An air manifold rides on the moving beam of a packing machine and has to stand clear of it, so that hoses can bend away below its ports.

- Below is a stainless foot plate, 98 × 68 mm and 6 mm thick. The stand's axis is 34 mm from three of its edges. Two M6 screw heads sit 52 mm from the axis towards the fourth edge.
- Above is the manifold, a stainless block 60 × 60 mm, on the same axis and 100 mm over the plate.
- Manifold and valves weigh about 7 kg. For sudden stops, allow 140 N sideways, 75 mm above the manifold's underside.
- The three pieces are never taken apart.
- Damp air; no paint above the bottles.
- One per machine, 40 a year.

All three pieces stay together and both neighbours are stainless, so the stand is a stainless tube welded at both ends. It is sawn to 100 mm, and no other size has to be held.

A 50 × 50 × 3 mm tube leaves a 5 mm ledge under the 60 mm manifold and 9 mm on three sides of the foot, room for a fillet weld all round. The screws' centres are 27 mm from its face, within reach of a key.

Strength hardly matters: 140 N at 175 mm above the foot is 25 N m, and on about 8,000 mm³ that gives 3 MPa.

Welded shut, the tube would trap hot air that blows through the last bit of weld. A 6 mm hole halfway up one side lets it out.

The model, in OpenSCAD:

```openscad
// Manifold stand.

$fn = 96;

VENT = 6;
LEG_TUBE = [50, 50, 3, 6];  // width, height, wall, corner radius
BEAM_TUBE = [80, 80, 3, 6];
BEAM_Z = 2012;
BEAM_TOP = BEAM_Z + BEAM_TUBE[1] / 2;
MANIFOLD_Z = 2158;
STAND_T = 6;
STAND_L = MANIFOLD_Z - BEAM_TOP - STAND_T;
eps = 0.01;

module rounded_rectangle(w, h, r) {
    offset(r = r)
        square([w - 2 * r, h - 2 * r], center = true);
}

module tube(section, length) {
    w = section[0];
    h = section[1];
    wall = section[2];
    radius = section[3];
    linear_extrude(height = length)
        difference() {
            rounded_rectangle(w, h, radius);
            rounded_rectangle(w - 2 * wall, h - 2 * wall, max(radius - wall, 0));
        }
}

section = LEG_TUBE;
length = STAND_L;

difference() {
    tube(section, length);

    // Vent through the +y wall
    translate([0, section[1] / 2 + eps, length / 2])
        rotate([90, 0, 0])
            cylinder(d = VENT, h = section[2] + 2 * eps);
}
```
